After each closing command a breaker's 12 mm release shaft must be turned back by a spring coiled round it, with at least 80 N·mm at rest and no more than 160 N·mm when the shaft has turned its full 21°. Seen along the shaft, with angles counted from rearward toward up, one end is held under a fixed 5 mm pin at 22 mm radius and 20°, and the other pushes the edge of the shaft's paddle, 22 mm out at 260°, which moves to 281° as the shaft is operated. Between a clip and the paddle there are 8.3 mm along the shaft, the paddle's edge filling the last 5 mm, and 1,500 springs a year must each last 10,000 operations.

Wire of 1.2 mm, at a mean diameter of 15 mm once fitted, leaves 0.9 mm round the shaft. Operating the shaft winds the coil tighter, and with a little over four turns it shrinks by only about 0.2 mm.

The rate is about 96 N·mm per radian, legs included. Wound by 60° when fitted, the spring gives about 100 N·mm; at full turn, 81°, about 135 N·mm. The program draws it fitted. It must be coiled with 60° less, 4.14 turns at a mean diameter of 15.6 mm; coiled as drawn, it would give nothing at rest. The wire then bends at 32 × 135 / (π × 1.2³) = 800 MPa, moderate for hard-drawn spring wire.

The body is 7 mm long, with 0.15 mm between the coils so that they don't rub. Its last coil lies level with the paddle's edge.

Both legs are straight and 24 mm long, just enough to reach past pin and edge at 22 mm. With no hooks to bend, the spring comes off the coiling machine in its full shape. It is then stress-relieved at about 250 °C, so that its legs keep their angle, and oiled.

CAD program (CadQuery, mm):

```python
"""Torsion spring. Returns the closing shaft.

Drawn as fitted, wound by 60 degrees: free, its wrap is 50 beyond four turns, not 110.
z runs along the shaft from the clip toward the paddle, from 0.8 off the clip; x points to 81 degrees in the brief's angles.
"""

import math
import cadquery as cq

ORIGIN = (0, 0)


def polar(centre, radius, angle):
    return centre[0] + radius * math.cos(math.radians(angle)), centre[1] + radius * math.sin(math.radians(angle))


TORSION_LEG = 24
TORSION_COILS = 4
TORSION_GAP = 0.15
CLOSING_TORSION = (7.5, 1.2, 110)  # 100 N mm


def boss(d, height, way, place):
    """Round boss from place along way."""
    return cq.Workplane(cq.Plane(origin=place, normal=way)).circle(d / 2).extrude(height)


radius, wire, wrap = CLOSING_TORSION

# The first leg leaves the coil on +x; the coil rises anticlockwise.
pitch = wire + TORSION_GAP
rise = pitch * (TORSION_COILS + wrap / 360)
coil = cq.Wire.makeHelix(pitch, rise, radius)
start = cq.Vector(radius, 0, 0)
end = cq.Vector(*polar(ORIGIN, radius, wrap), rise)
first, second = (cq.Vector(*polar(ORIGIN, TORSION_LEG, 90 + turn), 0) for turn in (0, wrap))

section = cq.Plane(origin=start, xDir=(1, 0, 0), normal=(0, 2 * math.pi * radius, pitch))
spring = cq.Workplane(section).circle(wire / 2).sweep(coil, isFrenet=True)
for tip, way in ((start - first, first), (end + second, second * -1)):
    spring = spring.union(boss(wire - 0.04, TORSION_LEG + 0.1, way, tip))

result = spring
```
